A cover for a drone's battery and electronics, lifted off by hand at each battery change. Datum: the hub plate's top, on the cover's axis; x towards the tail.

- Seven 4 mm fasteners at radius 173, at 0, 75, 120, 165, 195, 240 and 285 degrees. Their shoulders stand at z = 23.5. Silicone grommets, with a neck 6 mm across and 1.2 mm long and 1.5 mm lips, go between.
- Three, at 0, 165 and 195 degrees, have 10 mm wings, which end at z = 40 and are turned by fingers from above.
- Battery: 190 x 120 mm, centred at x = 15, top at z = 56, straps to 57.5.
- A satellite receiver, 68 mm across, is taped on top at x = 40. Its plug needs a 10 mm hole at x = -7.
- An antenna bracket, 28 mm wide and 31 mm high, stands at x = -171. The antenna, 14 mm thick, runs forward from it at z = 23.
- Sun, rain, propeller wash.
- 50 a year.

Fifty large, thin covers a year don't pay for an injection mould. I vacuum form 2 mm ASA, which stands sunlight, over one tool, then rout and drill it. The sheet thins as it stretches. The dome has 1.17 times the area of its rim's circle, which leaves 1.7 mm on average. A pocket has nearly twice the area of its mouth, which leaves about 0.9 mm at its floor: 0.3 mm less than the grommet's neck, and harmless in a cover that floats. The model shows an even 1.2 mm, so the real cover is about 80 g heavier.

The dome is 394 mm across and 66 mm high. A flat crown of 116 mm carries most of the receiver's foot. One arc falls from there to the rim and passes the battery's upper corners with at least 4 mm to spare.

The fasteners' shoulders stand 10 mm below the skin, so each gets a pocket with its floor 17 mm above the rim. With the grommet's lip on the shoulder, the rim then floats 9 mm above the plate. Pockets are 12 mm wide at the floor, which passes the wings. Their walls slope 8 degrees, so the sheet leaves the tool. They are open outward, so rain runs off.

A notch 48 mm wide in the front rim clears the antenna and its bracket. Every fastener hole is 6 mm for its grommet, so the cover floats and isn't strained.

The model, in build123d:

```python
"""Dome. z = 0 is its rim, 9.2 above the hub plate's top. DOME_X and DOME_GROMMET_X count from the hub's centre, all else from the dome's axis."""

from math import acos, cos, degrees, radians, sin
from build123d import *

DOME_D, DOME_H, DOME_CROWN_D, DOME_X, DOME_WALL = 394, 66, 116, -15, 1.2
DOME_SKIRT = 4  # how far the forming tool runs on below the rim
DOME_NOTCH_W, DOME_NOTCH_TO, DOME_NOTCH_CORNER = 48, 168, 6
LATCH_ANGLES, PEG_ANGLES, POCKET_AT = [0, 165, 195], [75, 120, 240, 285], 173
POCKET_W, POCKET_FLOOR, POCKET_DRAFT, POCKET_CORNER, POCKET_LIP = 12, 17, 8, 1.5, 2.5
POCKET_HOLE = 6
DOME_GROMMET_X = -22
DOME_GROMMET_HOLE = 10
POCKET_ANGLES = LATCH_ANGLES + PEG_ANGLES
DOME_ARC = (((DOME_D - DOME_CROWN_D) / 2) ** 2 + DOME_H ** 2) / (2 * DOME_H)


def turned(x, y, angle):
    """The point x, y turned about the origin."""
    c, s = cos(radians(angle)), sin(radians(angle))
    return x * c - y * s, x * s + y * c


def spokes(angles, radius):
    return [Rot(0, 0, angle) * Pos(radius, 0) for angle in angles]


POCKETS = [turned(POCKET_AT, 0, angle) for angle in POCKET_ANGLES]


def dome_section(inset, skirt=0):
    """Half the dome's section, inset from its outer face: a flat crown and one arc down to the rim, or past it by skirt."""
    radius, centre = DOME_ARC - inset, Vector(-DOME_CROWN_D / 2, DOME_H - DOME_ARC)
    slope = degrees(acos(-(centre.Y + skirt) / radius))
    arc = [centre + Vector(turned(0, radius, slope * step / 6)) for step in range(7)]
    with BuildSketch(Plane.XZ) as section:
        with BuildLine():
            Spline(arc, tangents=[(-1, 0), turned(-1, 0, slope)])
            Polyline(arc[-1], (0, -skirt), (0, DOME_H - inset), arc[0])
        make_face()
    return section.sketch


def dome_pocket(inset):
    """The room of one fastener's pocket. It is open to the outside, so that rain runs off."""
    with BuildPart() as pocket:
        with BuildSketch(Plane.XY.offset(POCKET_FLOOR - inset)), Locations((POCKET_AT + POCKET_W, 0)):
            SlotCenterToCenter(2 * POCKET_W, POCKET_W + 2 * inset)
        extrude(amount=2 * POCKET_FLOOR, taper=-POCKET_DRAFT)
        fillet(pocket.faces().sort_by(Axis.Z)[0].edges(), POCKET_CORNER + inset)
    return pocket.part


def dome_form(inset, skirt=0):
    """The dome as a solid with its pockets, inset from its outer face."""
    section, pocket = dome_section(inset, skirt), dome_pocket(inset)
    with BuildPart() as form:
        revolve(section, Axis.Z)
        with Locations(spokes(POCKET_ANGLES, 0)):
            add(pocket, mode=Mode.SUBTRACT)
        fillet(form.edges(Select.NEW), POCKET_LIP - inset)
    return form.part


outside, inside = dome_form(0), dome_form(DOME_WALL, DOME_SKIRT)
with BuildPart() as dome:
    add(outside)
    add(inside, mode=Mode.SUBTRACT)
    with BuildSketch(), Locations((-DOME_NOTCH_TO - DOME_NOTCH_W, 0)):
        RectangleRounded(2 * DOME_NOTCH_W, DOME_NOTCH_W, DOME_NOTCH_CORNER)
    extrude(amount=DOME_H, mode=Mode.SUBTRACT)
    with Locations(POCKETS):
        Hole(POCKET_HOLE / 2)
    with Locations((DOME_GROMMET_X - DOME_X, 0)):
        Hole(DOME_GROMMET_HOLE / 2)

result = dome.part
```
